A rubber skirt trails behind a mower's cutting deck to catch stones. It needs something to hold it evenly against the deck's steel rear wall.

The requirements, measured from the middle screw:

1. Press on a rubber sheet 480 mm wide and 4 mm thick, which reaches 10 mm above the screws and 30 mm below.
2. Use the five M6 screws in the wall, in one row at 105 mm pitch.
3. Press only where the wall backs the rubber. The wall ends 17 mm below the screws.
4. Leave the lower part of the rubber free to bend over the ground.
5. Withstand wet grass and stones.
6. Supply 400 a year.

Screw heads alone would press the rubber at five points and let it pull away between them. A stiff flat strip spreads the clamping along the whole edge.

I make it 480 mm long, the same as the rubber, so the ends are held too. It is 20 mm high, 10 mm each side of the screw line. Its lower edge stays 7 mm above the end of the steel wall, so the rubber is always clamped against metal, and 20 mm of it hangs free below the strip.

The material is 3 mm S235, cut by laser and painted. Five 6.6 mm holes take the M6 screws with some room for the rubber's own tolerance. The corners have 3 mm radii, so they don't cut into the skirt or a hand.

The model, in build123d:

```python
"""Skirt strip."""

from build123d import *

CLEAR = {3: 3.4, 4: 4.5, 5: 5.5, 6: 6.6, 8: 9, 10: 11}  # ISO 273 medium
DECK_T = 3
SKIRT_W = 480
SKIRT_R = 3
SKIRT_SCREWS = (-210, -105, 0, 105, 210)


def holes(d, *places):
    """Cuts round holes in the open sketch."""
    add([Pos(*p) * Face(Wire.make_circle(d / 2)) for p in places], mode=Mode.SUBTRACT)


drop = 10
t = DECK_T

with BuildPart() as skirt:
    with BuildSketch():
        with Locations((0, (10 - drop) / 2)):
            RectangleRounded(SKIRT_W, 10 + drop, SKIRT_R)
        holes(CLEAR[6], *[(x, 0) for x in SKIRT_SCREWS])
    extrude(amount=t)

result = skirt.part
```
